The electronics of a tethered ROV ride in a dry cylinder, and this is its body, closed by a cap at either end.

1. It lies in frame bores of 120.3 mm.
2. The caps' flanges seat on its ends, 250 mm apart.
3. Each cap enters 22 mm. Measured from the tube's end, it has a 114.5 mm collar for 7.3 mm, then a 112.9 mm land with two O-rings of 2.5 mm cord, in grooves of 109 mm root diameter that start at 9.5 and 15 mm.
4. Three M3 countersunk screws hold each cap, 5 mm from the tube's end, at 90°, 210° and 330°. Their heads mustn't stand proud.
5. An electronics tray 108 mm wide slides in from one end.
6. The vehicle dives to 10 m in fresh, chlorinated water. Heat leaves through a cap, not the tube.

The yearly need is two.

Since the tube needn't conduct heat, PVC will do: it doesn't corrode, and it turns easily from thicker pipe. At 10 m the load is 0.1 MPa. Ignoring the help of the caps, the 4 mm wall buckles at about 2 × 2800 × (4/116)³ = 0.23 MPa.

Each end is bored to 113 for the O-rings. The cord then has 2 mm of room and is squeezed by a fifth. The real danger is cutting a ring on the screw holes during assembly. So the first 7.5 mm is opened to 114.6, wider than the fitted ring's 114, and a 2 mm cone leads it down to the seal bore.

The mouth's wall is 2.7 mm there, enough for countersinks that set the heads 0.3 mm under the skin. These holes lie outside the seals, so they need no sealing.

CAD program (FreeCAD, mm):

```python
"""Hull tube."""

import math
import FreeCAD as App
import Part
from FreeCAD import Vector

LEAD_IN = 0.5
CLEAR = {2.5: 2.9, 2.9: 3.4, 3: 3.4, 4: 4.5, 4.2: 4.5}  # clearance holes
SUNK, SINK_D = 0.3, 6.72  # countersunk M3 heads lie this far under a tube's skin
MOUTH_RELIEF, MOUTH_L, MOUTH_RAMP = 1.6, 7.5, 2  # a tube's mouth is wider than its O-rings, which so pass its screw holes untouched
HULL_D = 120
HULL_BORE = 112
HULL_SEAL_D = 113
HULL_L = 250
CAP_PLUG = 22
CAP_SCREW_Z = 5
CAP_ANGLES = (90, 210, 330)


def polar(r, angle):
    return r * math.cos(math.radians(angle)), r * math.sin(math.radians(angle))


def revolved(points):
    """Revolves a half section (r, z) about z."""
    line = [Vector(r, 0, z) for r, z in points]
    face = Part.Face(Part.makePolygon(line + line[:1]))
    return face.revolve(Vector(0, 0, 0), Vector(0, 0, 1), 360)


def tube(d, bore, seal_d, length, seat):
    mouth_r = (seal_d + MOUTH_RELIEF) / 2
    step_c = min(LEAD_IN, (seal_d - bore) / 4)
    end = [
        (d / 2, LEAD_IN),
        (d / 2 - LEAD_IN, 0),
        (mouth_r + LEAD_IN, 0),
        (mouth_r, LEAD_IN),
        (mouth_r, MOUTH_L),
        (seal_d / 2, MOUTH_L + MOUTH_RAMP),
        (seal_d / 2, seat),
        (bore / 2 + step_c, seat),
        (bore / 2, seat + step_c),
    ]
    return revolved(end + [(r, length - z) for r, z in reversed(end)])


def sunk_holes(d, wall, heights, angles):
    """Countersunk screw holes towards the axis, begun 1 mm outside the skin."""
    sink_r = SINK_D / 2 + SUNK + 1
    holes = []
    for z in heights:
        for a in angles:
            at = Vector(*polar(d / 2 + 1, a), z)
            along = Vector(*polar(-1, a), 0)
            holes.append(Part.makeCylinder(CLEAR[3] / 2, wall + 2, at, along))
            holes.append(Part.makeCone(sink_r, 0, sink_r, at, along))
    return holes


hull = tube(HULL_D, HULL_BORE, HULL_SEAL_D, HULL_L, CAP_PLUG + 1)
for tool in sunk_holes(HULL_D, (HULL_D - HULL_BORE) / 2, (CAP_SCREW_Z, HULL_L - CAP_SCREW_Z), CAP_ANGLES):
    hull = hull.cut(tool)

result = hull
Part.show(result)
```
